- Holds the air filter regulator of a sprue picker beside and behind its column.
- Datum: the column's flat side face, and the vertical centre line on it. The column ends 45 mm behind that line.
- Two M5 threads in the face, 14 and 28 mm behind the line, at one height.
- The regulator's axis is vertical, 86 mm behind the line and 26 mm out from the face. Its 28 mm square body hangs below a shoulder that lies 13 mm above the threads.
- Above the shoulder rises an M18 x 1 neck, 16 mm long, for a panel nut 13 mm high.
- An elbow on the body's front turns an 8 mm air tube upward, 54 mm behind the line. The tube leans 18° toward the column; 16 mm above the threads its axis is 20 mm out from the face.
- The unit weighs about 0.2 kg; someone may tug its hose with 50 N. The hose plugs in 106 mm behind the line and 55 mm out from the face.
- Oil mist and plastic dust; 300 a year.

The regulator hangs 58 mm beyond the last screw, so the bracket must be stiff on edge. An angle does that with one bend: 3 mm S235, laser-cut and folded, then zinc plated.

The upright leg is 25 mm high and 97 mm long. A 50 N tug down on the hose, 78 mm behind the rear screw, bends it there by 3.9 N m, only about 12 MPa. The same tug twists it by 2.7 N m. An angle is an open section and resists that little better than a flat strip, but the shear is at most 28 MPa and the twist about a third of a degree. The horizontal leg stiffens it sideways. It is 14 mm wide along the column and widens to 41 mm at the regulator, where an 18.5 mm hole takes the neck.

The air tube sets the width of the narrow part. At 16 mm it would reach 0.4 mm into the tube's path, and its edge would chafe it; 14 mm leaves the tube 1.6 mm.

Thickness follows from the neck: 3 mm of sheet and 13 mm of nut use its 16 mm exactly. The body hangs 9 mm clear of the upright leg.

CAD program (build123d, mm):

```python
"""Regulator bracket."""

from build123d import *

PX = (1, 0, 0)
PY = (0, 1, 0)
PZ = (0, 0, 1)
NZ = (0, 0, -1)
CUT = Mode.SUBTRACT
CLEAR = {3: 3.4, 4: 4.5, 5: 5.5, 6: 6.6, 8: 9, 10: 11}
TUBE = 90
FACE = TUBE / 2
REGULATOR, REGULATOR_T, REGULATOR_SCREWS = (-71, 86, 210), 3, [(14, 197), (28, 197)]


def at(point, way=PZ, x=None):
    """A place whose Z points along way."""
    return Plane(origin=point, x_dir=x or (PY if way[0] else PX), z_dir=way).location


def outline(points, plane=Plane.XY, radius=0):
    turning = sum(a[0] * b[1] - a[1] * b[0] for a, b in zip(points, [*points[1:], points[0]]))
    with BuildSketch(plane) as sketch:
        Polygon(*(points if turning > 0 else points[::-1]), align=None)
        if radius:
            fillet(sketch.vertices(), radius)
    return sketch.sketch


def half_section(points):
    """The sketch that a round piece is revolved from: (diameter, z) at each corner."""
    return outline([(d / 2, z) for d, z in points], Plane.XZ)


def folded(points, thickness, plane, side):
    """The section of a strip bent along its outer corners, with an inside radius of one thickness."""
    with BuildSketch() as sketch:
        with BuildLine():
            FilletPolyline(*points, radius=2 * thickness)
            offset(amount=thickness, side=side)
        make_face()
    return plane * sketch.sketch


def sink(section, way, points):
    with Locations(*[at(p, way) for p in points]):
        add(Solid.revolve(half_section(list(dict.fromkeys(section))).face(), 360, Axis.Z), mode=CUT)


def hole(d, depth, way, *points, lead=0):
    """Flat-bottomed or through holes in a face that looks along way."""
    sink([(0, 0), (d + 2 * lead, 0), (d, -lead), (d, -depth), (0, -depth)], way, points)


x, y, z = REGULATOR
with BuildPart() as bracket:
    extrude(folded([(0, -22), (0, REGULATOR_T), (x + FACE - 15, REGULATOR_T)], REGULATOR_T, Plane.XZ.offset(-5), Side.LEFT), y + 11, dir=PY)
    extrude(outline([(-50, 0), (-14, 0), (-14, y - 16), (-50, y - 16)], radius=4), REGULATOR_T, mode=CUT)  # clears the air tube
    hole(18.5, REGULATOR_T, NZ, (x + FACE, y, 0))
    hole(CLEAR[5], REGULATOR_T, PX, *[(0, sy, sz - z) for sy, sz in REGULATOR_SCREWS])

result = bracket.part
```
